- The innermost section of a three-part telescopic boom, with the wrist at its nose.
- Datum: its tail end and its axis.
- Outside it: a tube 110 mm wide and 150 mm high inside, with at least 12 mm wanted on every side for slide pads.
- Inside it: a cylinder 65 mm in diameter and a chain sheave 96 mm high.
- Pads on all four walls, centred 105 mm from the tail, each with three M5 screws 40 mm apart.
- A chain anchor on the floor, 23 mm from the tail, with four M8 bolts at 34 x 22 mm.
- Stroke 1,380 mm. Fully out, the outer tube's pads bear 1,040 mm from the tail.
- The nose plate stands 2,530 mm from the tail. The load, 4.4 kN, acts 931 mm beyond it.
- Outdoors, 120 a year.

The sheave and the cylinder set the smallest inside, and the pads set the largest outside. Stock tube of 120 x 80 x 5 has 110 x 70 mm inside and leaves 15 mm all round for pads.

Fully out, the load acts 2,421 mm beyond the support. That is 10.7 kN m, and on 58.9 cm³ it gives 181 MPa before the tube's own weight. S355 yields at 355 MPa.

All the holes are within 150 mm of the tail. Fully out, the worst bending is 1,040 mm from the tail, where the tube is whole. Each wall has three M5 holes for its pad, and the floor has four 9 mm holes for the chain anchor.

I saw the tube to 2,530 mm and drill it. A box welded from folded plate would need long seams, and their distortion would use up the pads' clearance.

The model, in OpenSCAD:

```openscad
// Fly section, along y with z up: its tail end is at y = 520 and its nose end at y = -2010.

$fn = 96;
eps = 0.1;

CLEAR_M8 = 9;  // clearance hole, ISO 273
FLY = [80, 120, 5];
FLY_Y = [-2010, 520];
PAD_SCREWS = [-40, 0, 40];
TAIL_PAD_IN = 105;
CHAIN_BLOCK_Y = FLY_Y[1] - 23;
BLOCK_BOLTS = [for (x = [-17, 17], y = [-11, 11]) [x, y]];

// Rectangle with round corners.
module pad(size, r) {
    offset(r = r)
        square([size[0] - 2 * r, size[1] - 2 * r], center = true);
}

// Cold-formed hollow section, EN 10219: the corners' outside radius is two walls.
module box_section(span, section) {
    w = section[0];
    h = section[1];
    wall = section[2];
    translate([0, span[1], 0])
        rotate([90, 0, 0])
            linear_extrude(height = span[1] - span[0])
                difference() {
                    pad([w, h], 2 * wall);
                    pad([w - 2 * wall, h - 2 * wall], wall);
                }
}

// The screws of a slide pad in each of a section's four walls.
module pad_holes(m, y) {
    for (k = PAD_SCREWS)
        translate([0, y + k, 0]) {
            cylinder(d = m, h = FLY[1] + 2 * eps, center = true);
            rotate([0, 90, 0])
                cylinder(d = m, h = FLY[0] + 2 * eps, center = true);
        }
}

difference() {
    box_section(FLY_Y, FLY);
    pad_holes(5, FLY_Y[1] - TAIL_PAD_IN);
    for (p = BLOCK_BOLTS)
        translate([p[0], CHAIN_BLOCK_Y + p[1], -FLY[1]])
            cylinder(d = CLEAR_M8, h = FLY[1]);
}
```
